In a robot's forked wrist the tilting body is driven from one side; on the other side this fixed pivot supports it and lets the cables through. Measured outward from the wrist's middle, a sealed ball bearing, 50 x 65 x 7 mm, sits in the tilting body from 43 to 50 mm. The fork's cheek has a 68 mm bore from 56 to 66 mm and a flat outer face at 66 mm with four M5 threads on an 82 mm circle. A plastic cable guide, 40 mm across, passes through the pivot and turns with the body by ±115°. From 66 mm outward it widens evenly to 56 mm across at 78.5 mm, where its own flange, 112 mm across, begins; the pivot and its screw heads must stay clear of both. The bearing loads the pivot with up to about 650 N at rest. The bearing's outer ring is pressed in, so its inner ring must be free to slide. 400 a year.

The cables decide this piece. The guide needs a bore of 41 mm, which leaves 4.5 mm of wall inside a 50 mm bearing. That is plenty: 650 N at 9.5 mm from the cheek gives 6 N m on 6,700 mm³, about 1 MPa. C45 steel gives a hard-wearing seat, and turning gives the accuracy.

Bearing seat, pilot and flange shoulder are turned in one chucking, so the bearing runs true to the fork's bore. The seat is 49.98 mm, a sliding fit, and the 54 mm shoulder behind it starts at 50.5 mm. The inner ring thus has 0.5 mm of end play, and the tilting body is located by its drive alone.

The pilot fills the cheek's bore, and a 94 mm flange, 6 mm thick, takes four M5 screws from outside. Wide chamfers at both mouths of the bore, 2 mm inside and 6 mm outside, keep edges away from the guide and cables.

The part in CadQuery (millimetres):

```python
"""J5 stub."""

import cadquery as cq

CLEARANCE = 5.5  # M5

FIT = 0.02  # a pilot's radius under its bore's
END_PLAY = 0.5
FORK_GAP = 56
STUB_SEAT, STUB_PILOT, STUB_BORE, STUB_FLANGE, STUB_BEARING = 66, 68, 41, 94, (50, 65, 7)  # 6810
STUB_HEAD = STUB_SEAT + 6
STUB_BOLT_CIRCLE = 82
BODY_SIDE = 50


def land(r, start, end, first=0, last=0):
    """A cylinder in a profile, with a chamfer at its first or last end: negative on a shaft, positive in a bore."""
    return [*([(r + first, start)] if first else []), (r, start + abs(first)), (r, end - abs(last)), *([(r + last, end)] if last else [])]


STUB_TIP = BODY_SIDE - STUB_BEARING[2] - 1
outside = (
    land((STUB_BEARING[0] - FIT) / 2, STUB_TIP, BODY_SIDE + END_PLAY, -0.8)
    + land(STUB_BEARING[0] / 2 + 2, BODY_SIDE + END_PLAY, FORK_GAP)
    + land(STUB_PILOT / 2 - FIT, FORK_GAP, STUB_SEAT, -0.8)
    + land(STUB_FLANGE / 2, STUB_SEAT, STUB_HEAD, -0.5, -0.5)
)
inside = land(STUB_BORE / 2, STUB_TIP, STUB_HEAD, 2, 6)

stub = (
    cq.Workplane("XY")
    .polyline(outside + inside[::-1])
    .close()
    .revolve(360, (0, 0), (0, 1))
)

bolt_holes = (
    cq.Workplane("XZ", origin=(0, STUB_HEAD, 0))
    .polarArray(STUB_BOLT_CIRCLE / 2, 45, 360, 4)
    .circle(CLEARANCE / 2)
    .extrude(STUB_HEAD - STUB_SEAT)
)

result = stub.cut(bolt_holes)
```
